R134a condenses in eight level passes through a stack of aluminium fins. This part forms two neighbouring passes and joins them at the left. Datum: x from the condenser's centre line, in mm.
- The passes are 25 mm apart.
- They run through fins with 7.96 mm holes, and through two end plates with 8 mm holes whose outer faces are at x ±81. The part slides in from the left and is then expanded to grip them all.
- At the right, 6 mm copper tubes are brazed into its open ends, 6 mm deep, with the mouths at x 88.
- The cabinet's wall is at x -118.
- Pressure: 20.7 bar, condensing at up to about 70 °C.
- Four go into each condenser, so 6,000 a year.

Eight straight tubes would need four more return bends at the left, with eight more brazed joints that could leak. One tube bent into a U avoids them. It is copper, which conducts well, expands without cracking and takes silver braze.

The tube is 8 x 0.9 mm as expanded. At 20.7 bar its wall sees 2.07 x 6.2 / 1.8 = 7 MPa, very little for copper. The 6.2 mm bore also serves as the socket: a 6 mm tube slips in with 0.1 mm all round for the braze, and no separate fitting is needed.

The bend has a radius of 12.5 mm, half the distance between passes. It begins 4.5 mm outside the left end plate, so only straight tube lies in the hole, and it ends 16 mm short of the cabinet's wall. At the right the legs stand 7 mm out of the plate. The whole 6 mm joint is then in the open, where the torch reaches it.

The model, in build123d:

```python
"""Hairpin."""

from build123d import *

ROW_PITCH = 25
MOUTH_X = 88
HAIRPIN = ([(MOUTH_X, 0, 0), (-98, 0, 0), (-98, 0, ROW_PITCH), (MOUTH_X, 0, ROW_PITCH)], 8, 0.9, ROW_PITCH / 2)
CUT = Mode.SUBTRACT


def bent(corners, d, thickness, r):
    """A bent tube with its origin at its first end."""
    points = [Vector(p) - Vector(corners[0]) for p in corners]
    with BuildPart(mode=Mode.PRIVATE) as tube:
        with BuildLine():
            at = points[0]
            for a, b, c in zip(points, points[1:], points[2:]):
                u, v = (b - a).normalized(), (c - b).normalized()
                setback = r * (u - v).length / (u + v).length
                if (b - u * setback - at).length > 0.01:
                    Line(at, b - u * setback)
                at = TangentArc(b - u * setback, b + v * setback, tangent=u) @ 1
            Line(at, points[-1])
        with BuildSketch(Plane((0, 0, 0), z_dir=points[1])):
            Circle(d / 2)
            Circle(d / 2 - thickness, mode=CUT)
        sweep()
    return tube.part


result = bent(*HAIRPIN)
```
